A clear case holds the battery of a classroom robot, and this panel is its floor. From the panel's centre, four plastic pegs 3.22 mm wide and 2.8 mm long, a round and a diamond-shaped one in each pair, come up from two supports at (0, ±12) and (−12, ±12). Four walls 3 mm thick stand on top, with outer faces at x = ±22.5 and y = ±43. Each has a central tab 3 mm deep, 50 mm long on the x walls and 18 mm on the y walls. Two M3 standoffs inside, at (−9, ±24), are screwed from below. A soft battery of 88 g, 25 x 74 mm, is taped to the upper face, and nothing may press into it. The case is pulled off and pushed on by hand when batteries are exchanged. Yearly need: 1,000.

At 1,000 a year a flat panel doesn't justify a mould, so I laser-cut it from clear acrylic. The thickness is 3 mm: the wall tabs finish flush, and the 2.8 mm pegs stop 0.2 mm below the battery's side.

The panel is 51 x 92 mm, 3 mm beyond the walls all round. Notches at the edges take the tabs with 0.2 mm of play in length, so the walls find their places before they are cemented.

Acrylic cracks if a peg is forced into a rough hole. The laser therefore cuts the four peg seats at 3.0 mm, not at the size drawn, and a reamer takes the last 0.1 mm a side, to 3.205 mm, which leaves 0.015 mm of interference: enough to hold, with little stress round the hole. The supports sit behind and under the centre, and the case comes off with a straight pull.

The panel also has three rows of 3.2 mm holes at a pitch of 6 mm. The two that would run into the standoffs' holes are left out.

CAD program (CadQuery, mm):

```python
"""Battery bottom."""

import math
import cadquery as cq

PITCH = 6
HOLE_D = 3.2
PEG_SEAT = 25.4 / 8 + 0.03  # in acrylic, by an oversize 1/8 inch reamer, for 7 MPa round the hole
PANEL = 3
BATTERY_X = -141
RISER_X = (-141, -153)
CASE_L = 45
CASE_W = 86
CASE_EAR = 3
END_TAB, SIDE_TAB, TAB_PLAY = 18, 50, 0.2
CASE_POSTS = [(-9, y) for y in (-24, 24)]


def row(count, pitch=PITCH):
    return [(k - (count - 1) / 2) * pitch for k in range(count)]


BOTTOM_SEATS = [(x - BATTERY_X, y) for x in RISER_X for y in row(2, 4 * PITCH)]
ear = CASE_EAR
rows = row(3, 2 * PITCH)
seats = BOTTOM_SEATS

holes = [
    (x, y)
    for x in rows
    for y in row(11)
    if (x, y) not in seats and all(math.dist((x, y), p) >= PITCH for p in CASE_POSTS)
]
plate = (
    cq.Workplane("XY")
    .box(CASE_L + 2 * ear, CASE_W + 2 * ear, PANEL, centered=(True, True, False))
    .edges("|Z")
    .fillet(1 + ear / 2)
    .pushPoints([(0, -CASE_W / 2 - PANEL), (0, CASE_W / 2 + PANEL)])
    .rect(END_TAB + TAB_PLAY, 4 * PANEL)
    .cutBlind(PANEL)
    .pushPoints([(-CASE_L / 2 - PANEL, 0), (CASE_L / 2 + PANEL, 0)])
    .rect(4 * PANEL, SIDE_TAB + TAB_PLAY)
    .cutBlind(PANEL)
    .pushPoints(holes + CASE_POSTS)
    .circle(HOLE_D / 2)
    .cutBlind(PANEL)
    .pushPoints(seats)
    .circle(PEG_SEAT / 2)
    .cutBlind(PANEL)
)

result = plate
```
